The quadcopter needs a removable belly that carries its flight pack. Datum: belly at z = 0, x forward, origin amidships.

It closes the frame at z = 7. There the frame runs from x = -69 to 58, its half width tapers from 34.1 to 24.1 mm, its corners have 10 mm radii and its wall is 2 mm. Four studs stand on the wall's inner face, at x = 26, y = ±24.7 and at x = -40, y = ±29.8. Each is 5 mm long, reaches 2.2 mm inward and spans z = 7 to 9.3. The bay's ceiling is at z = 28.6.

Packs weigh 180 g and measure 104 x 32 x 23 to 107 x 36 x 26 mm, centred near x = -3.5, with 4 mm foam at sides, tail and ceiling. Changing one takes no tools and at most 10 N of thumb force. The 650 g craft lands on this face. Pack and speed controllers need air from below. Fifty a year.

The studs can carry the pack if something reaches over them. Four blocks have L-shaped slots: the shell goes up with the studs in the open legs, then slides 5 mm forward, and 2.5 mm of roof rests over each stud.

Only sliding back can then release it. A tongue of the floor, 16 mm wide and 1.7 mm thick, carries a barb that rises 1.5 mm behind the frame's tail wall. A thumb tab outside presses it down with an estimated 6 N. I print the shell in PETG on its belly, so the tongue bends along the layers. The tab's underside, only 17° off the bed, and the roofs over the studs need support.

A lip 2 mm high locates the shell inside the frame with 0.3 mm of play; it is left off at the tail, where it would block the slide. The cradle is 107.6 x 39.2 mm inside, and its rim flares to lead the pack in. That leaves the side foam at least 1.6 mm, but the biggest pack leaves only 0.6 mm at its tail and above it, too little for 4 mm foam. So that packs of all sizes still swap without tools, the foam at the tail and on top is stuck to each pack, not in the bay, and I ask the frame's designer to leave the ceiling bare. This foam is 4 mm thick, but 1.5 mm at the tail of packs over 106 mm long and on top of those over 25 mm high. That is less than the brief's 4 mm, and the lead engineer has to accept it or rule those packs out: even with no floor under it, a 26 mm pack would have only 2.6 mm above it. Slots 2.4 mm wide pass air beside the cradle to the speed controllers. The pack lies flat on the eight under it. Five are 17 mm long and only bare its underside: they end 7.5 mm short of even the narrowest pack's edges, and pass no air. Those at x = -13.5, -3.5 and 6.5, between the side pads, are 39 mm long, so that they reach 1.5 mm past the widest pack on each side and let air up beside it.

CAD program (build123d, mm):

```python
"""Lower shell. The battery tray. It goes up over four studs and slides forward until its catch springs in behind the frame's tail wall"""

from functools import cache
from math import radians, tan
from build123d import *

WALL = 2
SEAM_Z = 7
SHELF_Z = 42
FLANK_Y, FLANK_FLARE, FLANK_LEAN = 35.5, 4.5, 11  # the frame's half width at x = 0 and z = SHELF_Z, and its angles
NOSE_X, TAIL_X, TAIL_R = 69, -75, 17
KEEL_NOSE_X, KEEL_TAIL_X, KEEL_R = 58, -69, 10
TUB_WALL = 1.6
SHELL_INSET, CRADLE_Z, SHELL_SLIDE, SHELL_PLAY = 4.6, 14, 5, 0.3
STUD_XS, STUD, HOOK_Z = (26, -40), (5, 2.2, 2.3), 12  # the frame's studs, on which the lower shell's hooks carry the pack
CATCH_X, CATCH_W, CATCH_T, CATCH_SLIT, CATCH_BARB = -44, 16, 1.7, 0.8, 1.5  # the tongue that keeps the shell from sliding back
BATTERY, BATTERY_X, BAY_PLAY = (105, 34, 24), -3.5, 2.6  # the bay is 107.6 x 39.2 x 26.6, and foam takes up the rest; at the tail and on top it is stuck to the pack
VENT_W = 2.4
VENT_PITCH = 5
VENTS = 9
UP = (Align.CENTER, Align.CENTER, Align.MIN)
BEHIND = (Align.MAX, Align.CENTER, Align.MIN)


def across(place):
    """The place on the right side that answers to one on the left."""
    plane = Plane(place)
    origin, x_dir, z_dir = (Vector(v.X, -v.Y, v.Z) for v in (plane.origin, plane.x_dir, plane.z_dir))
    return Plane(origin, x_dir, z_dir).location


def both(*places):
    return [*places, *map(across, places)]


def flank(x, z):
    """The frame's half width."""
    return FLANK_Y - x * tan(radians(FLANK_FLARE)) - (SHELF_Z - z) * tan(radians(FLANK_LEAN))


STUDS = [Pos(x, flank(x, SEAM_Z) - WALL, SEAM_Z) for x in STUD_XS]


@cache
def hull_outline(z, inset=0):
    """The frame's outline at a height."""
    share = (z - SEAM_Z) / (SHELF_Z - SEAM_Z)
    nose = KEEL_NOSE_X + share * (NOSE_X - KEEL_NOSE_X) - inset
    tail = KEEL_TAIL_X + share * (TAIL_X - KEEL_TAIL_X) + inset
    with BuildSketch() as outline:
        Polygon(*[(x, side * (flank(x, z) - inset)) for x, side in ((nose, 1), (tail, 1), (tail, -1), (nose, -1))], align=None)
        fillet(outline.vertices().group_by(Axis.X)[-1], KEEL_R - inset)
        fillet(outline.vertices().group_by(Axis.X)[0], KEEL_R + share * (TAIL_R - KEEL_R) - inset)
    return outline.sketch


length, width = BATTERY[0] + BAY_PLAY, BATTERY[1] + 2 * BAY_PLAY
middle, barb_x = BATTERY_X - BAY_PLAY / 2, KEEL_TAIL_X + WALL + SHELL_PLAY
with BuildPart() as shell:
    for z, inset in ((0, SHELL_INSET), (SEAM_Z - 1, 0), (SEAM_Z, 0)):
        with BuildSketch(Plane.XY.offset(z)):
            add(hull_outline(SEAM_Z, inset))
    loft(ruled=True)
    with BuildSketch(Plane.XY.offset(SEAM_Z)):  # locating lip, left off where the tail slides back
        add(hull_outline(SEAM_Z, WALL + SHELL_PLAY))
        split(bisect_by=Plane.YZ.offset(KEEL_TAIL_X + KEEL_R + SHELL_SLIDE))
    extrude(amount=WALL)
    chamfer(shell.edges().group_by(Axis.Z)[-1], 0.4)
    for z, inset in ((WALL, SHELL_INSET + 1), (SEAM_Z - 1, 2 * WALL), (SEAM_Z + WALL, 2 * WALL)):
        with BuildSketch(Plane.XY.offset(z)):
            add(hull_outline(SEAM_Z, inset))
    loft(ruled=True, mode=Mode.SUBTRACT)

    # Hooks: a block with an L-shaped slot at each stud
    blocks = both(*[stud * Pos(SHELL_SLIDE / 2, -STUD[1] - SHELL_PLAY, -SEAM_Z) for stud in STUDS])
    for z, top, inset in ((WALL, SEAM_Z, SHELL_INSET - 1), (SEAM_Z, HOOK_Z, WALL + SHELL_PLAY)):
        with BuildSketch(Plane.XY.offset(z)):
            with Locations(*blocks):
                Rectangle(STUD[0] + SHELL_SLIDE + 7, 2 * STUD[1] + 1)
            add(hull_outline(SEAM_Z, inset), mode=Mode.INTERSECT)
        extrude(amount=top - z)
    for start, end, high in ((-STUD[0] / 2, SHELL_SLIDE, STUD[2] + 0.2), (SHELL_SLIDE - STUD[0] / 2, SHELL_SLIDE + STUD[0] / 2, HOOK_Z)):
        with Locations(*both(*[stud * Pos((start + end) / 2, 0) for stud in STUDS])):
            Box(end - start + 2 * SHELL_PLAY, 2 * (STUD[1] + SHELL_PLAY), high, align=UP, mode=Mode.SUBTRACT)

    # Cradle, flared at its rim
    with BuildSketch(Plane.XY.offset(WALL)):
        with Locations((middle, 0)):
            RectangleRounded(length + 2 * TUB_WALL, width + 2 * TUB_WALL, TUB_WALL)
    extrude(amount=CRADLE_Z - WALL)
    for z, flare in ((WALL, 0), (CRADLE_Z - 1, 0), (CRADLE_Z, 1.4)):
        with BuildSketch(Plane.XY.offset(z)):
            with Locations((middle, 0)):
                Rectangle(length + flare, width + flare)
    loft(ruled=True, mode=Mode.SUBTRACT)

    # Catch: a tongue of the floor, clear of the pack, with a barb and a thumb tab that 6 N press down
    with Locations((CATCH_X, 0, CATCH_T)):
        Box(CATCH_X - barb_x - 4, CATCH_W + 2 * CATCH_SLIT, CRADLE_Z, align=BEHIND, mode=Mode.SUBTRACT)
    with Locations(*both(Pos(CATCH_X, (CATCH_W + CATCH_SLIT) / 2))):
        Box(CATCH_X - TAIL_X, CATCH_SLIT, CRADLE_Z, align=BEHIND, mode=Mode.SUBTRACT)
    with BuildSketch(Plane.XZ):
        Polygon((barb_x + 4.5, 1), (barb_x + 4.5, SEAM_Z + CATCH_BARB - 0.5), (barb_x + 4, SEAM_Z + CATCH_BARB), (barb_x, SEAM_Z + CATCH_BARB), (barb_x, 5),
                (KEEL_TAIL_X - 4.5, 5), (KEEL_TAIL_X - 4.5, 3.6), (barb_x + 1.5, 1), align=None)
    extrude(amount=CATCH_W / 2 - 1, both=True)

    with BuildSketch():  # air slots under the pack, and beside it for the speed controllers
        with Locations((BATTERY_X + VENT_PITCH, 0)):
            with GridLocations(2 * VENT_PITCH, 1, VENTS - 1, 1):
                SlotOverall(BATTERY[1] / 2, VENT_W, rotation=90)
        with Locations((BATTERY_X, 0)):  # between the side pads they are longer, and open beside the pack
            with GridLocations(2 * VENT_PITCH, 1, 3, 1):
                SlotOverall(width - 0.2, VENT_W, rotation=90)
        with Locations((sum(STUD_XS) / 2 - VENT_PITCH, 0)):
            with GridLocations(3 * VENT_PITCH, width + 2 * TUB_WALL + VENT_W + 0.4, 3, 2):
                SlotOverall(12, VENT_W)
    extrude(amount=SEAM_Z - 1, mode=Mode.SUBTRACT)

result = shell.part
```
